Each side of a robot's steel stand needs a piece that ties two upright 152.4 mm square tubes together just under the top plate, and hides a cable loop hanging behind it to 205 mm below that plate. The tubes' facing sides are 665.6 mm apart, their ends lie 27.4 mm below the plate and carry welded caps, and the piece must not touch the plate; an air regulator hangs on it by two M6 screws 60 mm apart, 230 mm left of the middle and 113 mm below the plate. A crash of the robot puts about 23 kN of vertical shear through the piece and 8 kN·m into each joint with a tube; it works indoors, and 1,600 are needed a year.

The bending is greatest at the tubes and nil in the middle, so the plate is deep at its ends and shallow between. I laser cut it from 9.53 mm S235, which welds well to the tubes.

- **Ends:** the side against each tube is 360 mm long. 8 kN·m on a section of 9.53 × 360² / 6 gives about 39 MPa.
- **Middle:** 205 mm deep. 1.5 × 23,000 / (205 × 9.53) gives 18 MPa of shear. Set 3 mm below the top plate, its lower edge lies at 208 mm and just hides the loop.
- **Top corners:** cut off by 65 mm, so that they stay clear of the caps and their welds.
- **Regulator:** two M6 threads go right through. All the aprons have them, so there is one part to stock.

The edges of both faces are chamfered 0.4 mm, as hands reach them.

CAD program (FreeCAD, mm):

```python
"""Apron."""

import FreeCAD as App
import Part
from FreeCAD import Vector

EDGE_BREAK = 0.4
POST = 152.4
POST_AT = 409
GUSSET = 9.53
APRON_DEEP = 425
APRON_WAIST = 205
APRON_TOE = 45
SNIPE = 65
REGULATOR_AT = (-230, -110)
REGULATOR_HOLES = 60
REGULATOR_THREAD = 6


def apron_flat():
    x = POST_AT - POST / 2
    right = [
        Vector(0, -APRON_WAIST, 0),
        Vector(x - APRON_TOE, -APRON_DEEP, 0),
        Vector(x, -APRON_DEEP, 0),
        Vector(x, -SNIPE, 0),
        Vector(x - SNIPE, 0, 0),
    ]
    left = [Vector(-p.x, p.y, 0) for p in reversed(right[1:])]
    return Part.Face(Part.makePolygon(right + left + right[:1]))


REGULATOR_SCREWS = [Vector(REGULATOR_AT[0] + side * REGULATOR_HOLES / 2, REGULATOR_AT[1], 0) for side in (-1, 1)]

part = apron_flat().extrude(Vector(0, 0, GUSSET))

# The edges of the plate's two faces
cut_edges = [e for e in part.Edges if abs(e.CenterOfMass.z - GUSSET / 2) > GUSSET / 4]
part = part.makeChamfer(EDGE_BREAK, cut_edges)

# all four aprons have them, one carries the regulator
for p in REGULATOR_SCREWS:
    part = part.cut(Part.makeCylinder(REGULATOR_THREAD / 2, GUSSET, p))

result = part
Part.show(result)
```
